Wanted: the horizontal top member of a small camera arm, turning about a vertical pan axis. Datum is that axis; x points away from the leg, y to the back.

- A 35 mm pan shaft passes through. Its cable window opens level with this member.
- **Above:** a gear on 5 mm spacers, with M5 threads at (19, 17) and (-19, -17). Its far face is 11 mm above the member. The M5 x 14 screws come from below and end flush with that face.
- **Below:** a 57 mm collar, from which a 4 mm dowel stands up 3 mm at (-19.7, 13.8).
- **Leg:** 15 mm thick, 50 mm wide, butting the underside with its outer face at x = -105. A bought corner bracket holds it, with 6.8 mm wide tabs and one M6 screw at x = -73.
- A 2.6 mm lead climbs a groove in the leg's outer face and runs on to the shaft.

The camera is 3 kg on the pan axis, doubled in a sudden stop. 100 a year; welding hours are scarce.

At the leg the moment is 3 × 9.81 × 2 × 0.0975 = 5.7 N m. Slotted 6063-T6 profile, 50 x 15, has about 1,420 mm³ and sees 4 MPa, so nothing needs welding. Its 7 mm slots guide the bracket's tabs below and hide the lead above.

The bar is sawn to 131 mm and then milled. It runs 26 mm past the axis, which leaves 2.5 mm beyond the nearer screw-head bore. The gear's screws are 14 mm long and 11 mm of that lies above the bar, so I sink their heads 12 mm and leave 3 mm to grip.

At x = -73 a 6.6 mm hole goes through the web. The bracket's screw tip stands in it, so the leg can't slide off if the screw slackens. A notch 6 mm wide and 15 mm long in the end lets the lead up from the leg's groove into the top slot. The dowel gets a 4.4 mm hole from below.

CAD program (FreeCAD, mm):

```python
"""Small arm top."""

import math
import FreeCAD as App
import Part
from FreeCAD import Vector

M5_CLEAR = 5.5
M6_CLEAR = 6.6
M5_HEAD_BORE = 9
SHAFT_D = 35
DOWEL_R = 24
DOWEL_CLEAR = 4.4
GEAR_T = 6
GEAR_SPACER_T = 5
GEAR_SCREW_ALONG, GEAR_SCREW_ACROSS = 19, 17  # on the driven link
LINK_FACE = GEAR_T + GEAR_SPACER_T  # from the gear's face to the driven link
GEAR_SCREW_L = 14  # comes from the link's side, and ends flush with the gear's face
GEAR_SCREW_GRIP = GEAR_SCREW_L - LINK_FACE
PROFILE_W, PROFILE_T = 50, 15
GROOVE_W, GROOVE_DEPTH, GROOVE_R = 9, 4, 3
SLOT_MOUTH = 7
SLOT_LIP = 2
SLOT_W = 11
SLOT_DEPTH = 5.5
CHAMBER_IN, CHAMBER_OUT, CHAMBER_H, CHAMBER_R = 8.5, 18, 7, 1.5
PROFILE_OVER = 26  # a member's end beyond its axis
CORNER_SCREW = 17
SMALL_OUT = 105
SMALL_DOWEL_ANGLE = 145
LEAD_NOTCH_W, LEAD_NOTCH_L = 6, 15


def polar(radius, angle):
    return radius * math.cos(math.radians(angle)), radius * math.sin(math.radians(angle))


def profile_bar(start, end):
    length = end - start

    def strip(y, z, width, height, radius=0):
        box = Part.makeBox(length, width, height, Vector(start, y - width / 2, z - height / 2))
        if radius:
            box = box.makeFillet(radius, [e for e in box.Edges if e.BoundBox.XLength > length / 2])
        return box

    cuts = []
    for side in (-1, 1):
        cuts.append(strip(side * PROFILE_W / 2, 0, 2 * GROOVE_DEPTH, GROOVE_W, GROOVE_R))
        cuts.append(strip(0, side * PROFILE_T / 2, SLOT_MOUTH, 2 * SLOT_DEPTH))
        cuts.append(strip(0, side * (PROFILE_T - SLOT_LIP - SLOT_DEPTH) / 2, SLOT_W, SLOT_DEPTH - SLOT_LIP))
        cuts.append(strip(side * (CHAMBER_IN + CHAMBER_OUT) / 2, 0, CHAMBER_OUT - CHAMBER_IN, CHAMBER_H, CHAMBER_R))
    bar = strip(0, 0, PROFILE_W, PROFILE_T)
    for tool in cuts:
        bar = bar.cut(tool)
    return bar.removeSplitter()


def gear_screw_places(gear_side):
    return [(-side * gear_side * GEAR_SCREW_ALONG, side * GEAR_SCREW_ACROSS) for side in (-1, 1)]


def through_hole(radius, x, y):
    return Part.makeCylinder(radius, 2 * PROFILE_T, Vector(x, y, -PROFILE_T))


def member(start, end, gear_side=0):
    """Profile along x. With gear_side, a gear stands on +z, its front screw on that side of the origin; the heads show in the edge grooves."""
    part = profile_bar(start, end)
    if gear_side:
        for x, y in gear_screw_places(gear_side):
            part = part.cut(through_hole(M5_CLEAR / 2, x, y))
            part = part.cut(Part.makeCylinder(M5_HEAD_BORE / 2, PROFILE_T - GEAR_SCREW_GRIP, Vector(x, y, -PROFILE_T / 2)))
    return part


bar = member(-SMALL_OUT, PROFILE_OVER, -1)
part = bar.cut(through_hole(SHAFT_D / 2, 0, 0))

x, y = polar(DOWEL_R, SMALL_DOWEL_ANGLE)
part = part.cut(Part.makeCylinder(DOWEL_CLEAR / 2, PROFILE_T, Vector(x, y, -PROFILE_T)))

# the corner screw's tip stands in it, so that the bracket can't slide
part = part.cut(through_hole(M6_CLEAR / 2, PROFILE_T + CORNER_SCREW - SMALL_OUT, 0))

r = LEAD_NOTCH_W / 2
notch_end = LEAD_NOTCH_L - SMALL_OUT
outside = -SMALL_OUT - LEAD_NOTCH_L
a = Vector(outside, -r, -PROFILE_T)
b = Vector(notch_end - r, -r, -PROFILE_T)
c = Vector(notch_end - r, r, -PROFILE_T)
d = Vector(outside, r, -PROFILE_T)
notch = Part.Wire([
    Part.LineSegment(a, b).toShape(),
    Part.Arc(b, Vector(notch_end, 0, -PROFILE_T), c).toShape(),
    Part.LineSegment(c, d).toShape(),
    Part.LineSegment(d, a).toShape(),
])
part = part.cut(Part.Face(notch).extrude(Vector(0, 0, 2 * PROFILE_T)))

result = part.removeSplitter()
Part.show(result)
```
